Where the upper lift links of a sewer crawler meet the aluminium camera carrier, a fixed pivot on each side carries the link's end. Outward from the carrier's face, which has an M8 thread 11.9 mm deep, the link lies from 24.5 to 30.5 mm, and its acetal bush, with an 8.03 mm bore, reaches from its flange at 23.5 to 31 mm. The link pulls across the pivot with up to 300 N when the crawler bumps over joints, and swings through 52 degrees in dirty water; it must come off for service, and the year's need is 300.

The load acts 27.5 mm from the carrier, which makes 8.3 N m at the root. An M8 thread alone should not bend like that, so a 13 mm body seats on the face. The body sees 38 MPa, and the seat stays shut with 8.3 N m / 2.24 mm = 3.7 kN of preload, which M8 can give.

I turn it from 303, which cuts cleanly and stands the wet. The body ends at 23.4 mm. The journal of 7.96 mm runs on to 31.2 mm, so the bush has 0.07 mm of play round it and 0.3 mm along it once a washer is screwed to the end. An M4 thread, 8.5 mm deep, takes that screw.

Two flats 11 mm apart let a spanner tighten the stud. The thread is undercut at the shoulder, so that the seat pulls home.

The model, in OpenSCAD:

```openscad
// Upper stud.

$fn = 96;
eps = 0.01;

PITCH = 0.7;  // M4
CORE = 3.3;
UPPER_IN = 64.5;
PIN_D = 8;
STUD_D = 13;
STUD_THREAD = 10;
JOURNAL_L = 7.8;
BUSH_ROOM = 1.1;
BLOCK_W = 80;

UPPER_STUD = UPPER_IN - BUSH_ROOM - BLOCK_W / 2;
length = UPPER_STUD;

// A hole down the -z from the origin.
module drill(d, deep) {
    translate([0, 0, -deep])
        cylinder(d = d, h = deep + eps);
}

// Blind thread, with the tap drill two pitches deeper.
module tap(d, deep) {
    drill(d, deep);
    drill(CORE, deep + 2 * PITCH);
}

// Flats at that distance from the z axis.
module flats(across, start, end, angles) {
    for (a = angles)
        rotate([0, 0, a])
            translate([across, -30, start])
                cube([20, 60, end - start]);
}

// M8 end, body and the journal of a flanged bush; z = 0 seats on the carrier's face, and z runs outward.
module stud_section(length) {
    journal_r = PIN_D / 2 - 0.02;
    top = length + JOURNAL_L;
    polygon([
        [0, -STUD_THREAD],
        [4 - 0.8, -STUD_THREAD],
        [4, -STUD_THREAD + 0.8],
        [4, -2],
        [3.1, -2],
        [3.1, 0],
        [STUD_D / 2, 0],
        [STUD_D / 2, length - 0.3],
        [STUD_D / 2 - 0.3, length],
        [journal_r, length],
        [journal_r, top - 0.4],
        [journal_r - 0.4, top],
        [0, top]
    ]);
}

difference() {
    rotate_extrude()
        stud_section(length);
    flats(5.5, length - 8, length - 2, [0, 180]);  // for an 11 mm spanner
    translate([0, 0, length + JOURNAL_L])
        tap(4, 8.5);
}
```
